- Upper front skin of a spray-washing drone, and the mount for what looks forward.
- Datum: centre plane x = 0, nose toward −y, z from the ground. The body is 118 wide here and ends at y −190.
- Below z 339: another skin, whose 1 mm lip rises 3 mm inside this one, but is cut away 23 wide at each air inlet. Behind y −92: a cowl.
- Frame: outer faces at x ±53, M3 nuts at y −104, z 347 and 418.
- Lid: underside at z 449.5, on a foam ring 3 wide and 2 thick, to be squeezed to 1.4. Its 2.9 mm screws come down at (±24, −178) and (±49.5, −152).
- Three cameras, 15.5 across and 14.5 long: (0, −191.5, 439) looking ahead, (±54, −182, 438) looking 42° outward.
- Radar 34 × 26 × 5, ears 42 apart and 2 thick, their rear face at y −176.5, z 400. It can look through plastic.
- Two air inlets, 16.6 × 78.6, on the 45° corners, centred at (±51.5, −178.5, 381.5).
- IP55; 100 a year.

Most of this shell is seats that face many ways, so I sinter it in PA12 with a 1.5 mm wall and paint it grey. Each seat then costs only a little powder.

Each camera sits in a 20 mm boss with a 15.9 mm bore and is bonded in. The radar needs no opening: two bosses behind the skin hold its ears, and it looks out between them. The air inlets get 17 × 79 mm openings with a 1.2 mm frame inside that guides the insert.

The top edge turns inward as a 2.4 mm flange. A groove 1.4 mm deep in it sets the foam's squeeze, because the lid comes to rest on the flange itself. The lid's screws go into blind bosses, so water at a screw doesn't reach the inside.

Four wells reach the frame for M3 screws. The rear edge carries a 1 mm lip that goes 3 mm under the cowl. This seam and the lower one are bedded in sealant, because a dry lip with its 0.3 mm gap wouldn't stop a water jet.

CAD program (CadQuery, mm):

```python
"""Nose shell."""

import math
import cadquery as cq

WALL, SEAM = 1.5, 0.3
LAP = 3
LAP_GAP = 0.3
LAP_T = 1
HULL = [  # y, half width at the belt, half width at the top, bottom, belt, top, radius of the top edge
    (-196, 59, 57, 298, 400, 455, 4), (-170, 59, 57, 273, 400, 455, 4), (-140, 59, 57, 266, 400, 455, 4),
    (-95, 60.5, 58, 256, 395, 455, 4), (-50, 62.5, 59, 243, 388, 454, 5), (-15, 66, 58, 243, 378, 446, 9),
    (60, 73, 60, 243, 368, 433, 13), (140, 77, 60, 243, 358, 418, 14), (196, 73, 54, 243, 352, 410, 14)]
BILGE_R, BELT_R = 12, 60
NOSE_Y, NOSE_CORNER, NOSE_SIDE = -190, (44, -186), (59, -171)
TAIL_Y = HULL[-1][0]
NOSE_SEAM_Y = -92
YOKE_SEAM_Z = 339
LID_Z = 449.5
VENT_W, VENT_Z = 17, (342, 421)
CAMERA_D, CAMERA_RING, CAMERA_L, CAMERA_Z = 15.5, 20, 14, 439
CAMERA_BEZEL = (22.4, 2.5)
LID_SCREWS = [(24, -178), (-24, -178), *[(x * 49.5, y) for y in (-152, -66) for x in (1, -1)], (0, -42.5)]
SEAL_GAP = 1.4
LID_SEAL, LID_SEAL_W, LID_EYE = [(43, -184), (55.5, -171.5), (55.5, -44.5), (47.5, -36.5)], 3, (6, 11)  # right half of its outer edge; it rings each screw
LID_MOUTH = [(42.5, -171), (42.5, -49.5)]
LID_FLANGE_T = 2.4
NOSE_SCREWS = [(-104, 418), (-104, 347)]
PLATE_X, PLATE_T = 51, 2
RADAR_PITCH = 42
FRONT_RADAR_AT = (NOSE_Y + 13.5, 400)
EAR_T = 2
CLEAR = {2.5: 2.9, 3: 3.4, 4: 4.5, 5: 5.5}
PRINT_PLAY = 0.4
PILOT = {2.2: 1.7, 2.9: 2.3}  # for thread-forming screws


def sin(degrees):
    return math.sin(math.radians(degrees))


def cos(degrees):
    return math.cos(math.radians(degrees))


CORNER_VENT = [
    cq.Plane(
        origin=(s * (NOSE_CORNER[0] + NOSE_SIDE[0]) / 2, (NOSE_CORNER[1] + NOSE_SIDE[1]) / 2, sum(VENT_Z) / 2),
        xDir=(1, s, 0),
        normal=(s, -1, 0),
    )
    for s in (1, -1)
]
CAMERAS = [  # place, direction of view
    ((0, NOSE_Y - 1.5, CAMERA_Z), (0, -1, 0)),
    *[((s * 54, -182, CAMERA_Z - 1), (s * sin(42), -cos(42), 0.1)) for s in (1, -1)],
]


def both(points):
    """A whole outline from its right half."""
    return [*points, *[(-a, b) for a, b in reversed(points) if a]]


def block(xs, ys, zs):
    return (
        cq.Workplane("XY")
        .box(xs[1] - xs[0], ys[1] - ys[0], zs[1] - zs[0], centered=False)
        .translate((xs[0], ys[0], zs[0]))
    )


def rod(at, along, d, start, end):
    return (
        cq.Workplane(cq.Plane(origin=at, normal=along))
        .workplane(offset=start)
        .circle(d / 2)
        .extrude(end - start)
    )


def hull_row(y):
    """The hull's sizes at y, on curves through HULL that never overshoot."""
    k = min(max(sum(r[0] <= y for r in HULL) - 1, 0), len(HULL) - 2)
    rates = [[(v - u) / (b[0] - a[0]) for u, v in zip(a, b)] for a, b in zip(HULL, HULL[1:])]
    slopes = [rates[0], *([2 * p * q / (p + q) if p * q > 0 else 0 for p, q in zip(a, b)] for a, b in zip(rates, rates[1:])), rates[-1]]
    h = HULL[k + 1][0] - HULL[k][0]
    t = (y - HULL[k][0]) / h
    return [(1 + 2 * t) * (1 - t) ** 2 * a + t * (1 - t) ** 2 * h * p + t * t * (3 - 2 * t) * b + t * t * (t - 1) * h * q for a, b, p, q in zip(HULL[k], HULL[k + 1], slopes[k], slopes[k + 1])]


def hull_x(y, z):
    _, wide, narrow, _, belt, top, _ = hull_row(y)
    return wide - (wide - narrow) * max(z - belt, 0) / (top - belt)


def hull_section(y, wall):
    _, wide, narrow, low, belt, top, edge = hull_row(y)
    chin = math.hypot(1, (hull_row(y + 1)[3] - hull_row(y - 1)[3]) / 2)
    points = both([(wide - wall, low + wall * chin), (wide - wall, belt), (narrow - wall, top - wall)])
    section = cq.Face.makeFromWires(cq.Wire.makePolygon([cq.Vector(*p) for p in points], close=True))
    for level, radius in ((belt, BELT_R), (low + wall * chin, BILGE_R), (top - wall, edge)):
        section = section.fillet2D(radius - wall, [v for v in section.Vertices() if abs(v.Y - level) < 1e-6])
    return section.moved(cq.Plane.named("XZ", (0, y, 0)).location).outerWire()


def fuselage(wall=0):
    """The body's outside, or with a wall the room in it."""
    stations = [HULL[0][0] + k * (TAIL_Y - wall - HULL[0][0]) / 17 for k in range(18)]
    hull = cq.Solid.makeLoft([hull_section(s, wall) for s in stations])
    x, y = NOSE_CORNER[0] - wall * (math.sqrt(2) - 1), NOSE_CORNER[1] + wall
    plan = (
        cq.Workplane("XY", origin=(0, 0, 200))
        .moveTo(-x, y)
        .threePointArc((0, NOSE_Y + wall), (x, y))
        .lineTo(x + 60, y + 60)
        .lineTo(x + 60, 220)
        .lineTo(-x - 60, 220)
        .lineTo(-x - 60, y + 60)
        .close()
        .extrude(300)
        .edges("|Z")
        .edges("<Y")
        .fillet(4 - wall)
    )
    return cq.Workplane(obj=hull).intersect(plan)


def lid_seal_groove(play):
    def outline(off):
        return (
            cq.Workplane("XY", origin=(0, 0, LID_Z))
            .polyline(both(LID_SEAL))
            .close()
            .offset2D(off, "intersection")
            .extrude(-SEAL_GAP)
            .edges("|Z")
            .fillet(8 + off)
        )

    def discs(radius):
        return (
            cq.Workplane("XY", origin=(0, 0, LID_Z))
            .pushPoints(LID_SCREWS)
            .circle(radius)
            .extrude(-SEAL_GAP)
        )

    return (
        outline(play)
        .cut(outline(-LID_SEAL_W - play))
        .union(discs(LID_EYE[1] / 2 + play))
        .cut(discs(LID_EYE[0] / 2 - play))
    )


# the skin
nose = (
    block((-150, 150), (-260, NOSE_SEAM_Y), (YOKE_SEAM_Z + SEAM, LID_Z))
    .intersect(fuselage())
    .cut(fuselage(WALL))
)

# A lip behind the seam, which reaches under the next shell and sheds what water gets through.
for (outer, inner), (a, b) in (
    ((WALL - 0.5, WALL + LAP_GAP + LAP_T / 2), (-LAP, -0.5)),
    ((WALL + LAP_GAP, WALL + LAP_GAP + LAP_T), (0.5 - LAP, LAP)),
):
    strip = block(
        (-150, 150),
        (NOSE_SEAM_Y + a, NOSE_SEAM_Y + b),
        (YOKE_SEAM_Z + LAP + 3, LID_Z - LID_FLANGE_T - LAP_GAP),
    )
    nose = nose.union(strip.intersect(fuselage(outer)).cut(fuselage(inner)))

# Wells that reach in to the side plates, each for an M3 screw.
for s in (1, -1):
    for y, z in NOSE_SCREWS:
        at, out = (s * (PLATE_X + PLATE_T), y, z), hull_x(y, z) - PLATE_X - PLATE_T
        nose = (
            nose.union(rod(at, (s, 0, 0), 10, 0, out - 0.8))
            .cut(rod(at, (s, 0, 0), 6.6, 2, out + 3))
            .cut(rod(at, (s, 0, 0), CLEAR[3], -1, 3))
        )

# corner vents
high = VENT_Z[1] - VENT_Z[0]
for frame in CORNER_VENT:
    nose = nose.union(
        cq.Workplane(frame).workplane(offset=-5).rect(VENT_W + 2.4, high + 2.4).extrude(4.5)
    ).cut(
        cq.Workplane(frame).workplane(offset=-7).rect(VENT_W, high).extrude(10)
    )

# cameras
for at, out in CAMERAS[1:]:
    nose = nose.union(rod(at, out, CAMERA_BEZEL[0], 4 - CAMERA_L, -CAMERA_BEZEL[1]))
camera_boss = (
    cq.Workplane("XY")
    .circle(CAMERA_RING / 2)
    .extrude(-CAMERA_L - 2)
    .faces(">Z")
    .edges()
    .chamfer(1.2)
)
for at, out in CAMERAS:
    boss = camera_boss.val().moved(cq.Plane(origin=at, normal=out).location)
    nose = (
        nose.union(cq.Workplane(obj=boss))
        .cut(rod(at, out, CAMERA_D + PRINT_PLAY, -CAMERA_L - 0.5, 5))
        .cut(rod(at, out, 9, -CAMERA_L - 6, 0))
    )

# The flange that the lid lies on, with the seal's groove and blind bosses for the screws.
mouth = (
    cq.Workplane("XY", origin=(0, 0, LID_Z - 5))
    .polyline(both(LID_MOUTH))
    .close()
    .extrude(6)
    .edges("|Z")
    .fillet(8)
)
flange = (
    block((-80, 80), (NOSE_Y, NOSE_SEAM_Y), (LID_Z - LID_FLANGE_T, LID_Z))
    .intersect(fuselage(WALL - 0.5))
    .cut(mouth)
)
nose = nose.union(flange)
for x, y in LID_SCREWS:
    if NOSE_Y < y < NOSE_SEAM_Y:
        nose = nose.union(rod((x, y, LID_Z), (0, 0, -1), 7, 0, 11)).cut(
            rod((x, y, LID_Z), (0, 0, -1), PILOT[2.9], -1, 9.5)
        )
nose = nose.cut(lid_seal_groove(0.3))

for s in (1, -1):  # bosses for the front radar, which looks forward between them through the skin
    at = (s * RADAR_PITCH / 2, *FRONT_RADAR_AT)
    nose = nose.union(rod(at, (0, -1, 0), 7, EAR_T, EAR_T + 9.7)).cut(
        rod(at, (0, -1, 0), PILOT[2.9], 0, EAR_T + 8.6)
    )

result = nose
```
